Four of these pass through a cylinder block and push down the plate that strips used pipette tips; springs lift them again. The block is 53 mm thick. Its hole is 6 mm for the lower 28 mm and 9.5 mm above, where a spring of 8 mm outside and 6.4 mm inside diameter stands round the part. A 5 mm plate with a 9.5 mm hole lies on the block. The ejector plate rests against the block's underside, is held from below by an M4 screw, and travels 21.5 mm. On the upper end sit a 0.8 mm washer for the spring and an M4 cap screw with a 4 mm head, which must be flush with the upper plate at the end of travel. Each part carries 75 N. It gets no lubrication, and 1,200 are needed a year.

Flush at the bottom of the travel fixes the length: 53 + 5 + 21.5, less 4.8 mm for washer and screw head, is 74.7 mm.

The diameter is 5.9 mm. That leaves 0.1 mm of play in the 6 mm hole, guided over 28 mm, and passes freely through the spring. Both ends have M4 threads 9.5 mm deep, with 0.95 mm of wall round them. There 75 N over 14.8 mm² gives 5 MPa, so strength doesn't matter here; sliding does.

Stainless 303 is easy to drill and tap and won't rust in an unlubricated hole near liquids. The bar is sawn, faced and threaded on a lathe, and its outside is ground smooth. With the same thread at both ends, the rod can't be fitted the wrong way round.

The model, in OpenSCAD:

```openscad
// Push rod.

$fn = 96;
eps = 0.01;

function row(count, pitch, middle = 0) =
    [for (k = [0 : count - 1]) middle + (k - (count - 1) / 2) * pitch];

TIP_SEAT = 7;
PITCH = [[3, 0.5], [4, 0.7], [5, 0.8], [6, 1]];
SHROUD_Z = 261;
COLLAR_Z = 250;
EJECTOR_STEP = 0.7;
EJECTOR_STEPS = row(5, 9, 27);
EJECTOR_RISE = len(EJECTOR_STEPS) * EJECTOR_STEP;
BLOCK_H = 53;
STRIP = EJECTOR_RISE + TIP_SEAT;
EJECT = SHROUD_Z - COLLAR_Z + STRIP;
SEAL_PLATE_T = 5;
ROD_D = 6;
ROD_PLAY = 0.1;
ROD_END = 4.8;
ROD_THREAD = 9.5;
ROD_L = BLOCK_H + SEAL_PLATE_T + EJECT - ROD_END;

// Goes down from the origin.
module drill(d, depth) {
    translate([0, 0, -depth])
        cylinder(d = d, h = depth + eps);
}

module tap(m, depth) {
    pitch = lookup(m, PITCH);
    drill(m, depth);
    drill(m - pitch, depth + 3 * pitch);
}

module rod() {
    difference() {
        cylinder(d = ROD_D - ROD_PLAY, h = ROD_L);
        mirror([0, 0, 1])
            tap(4, ROD_THREAD);
        translate([0, 0, ROD_L])
            tap(4, ROD_THREAD);
    }
}

rod();
```
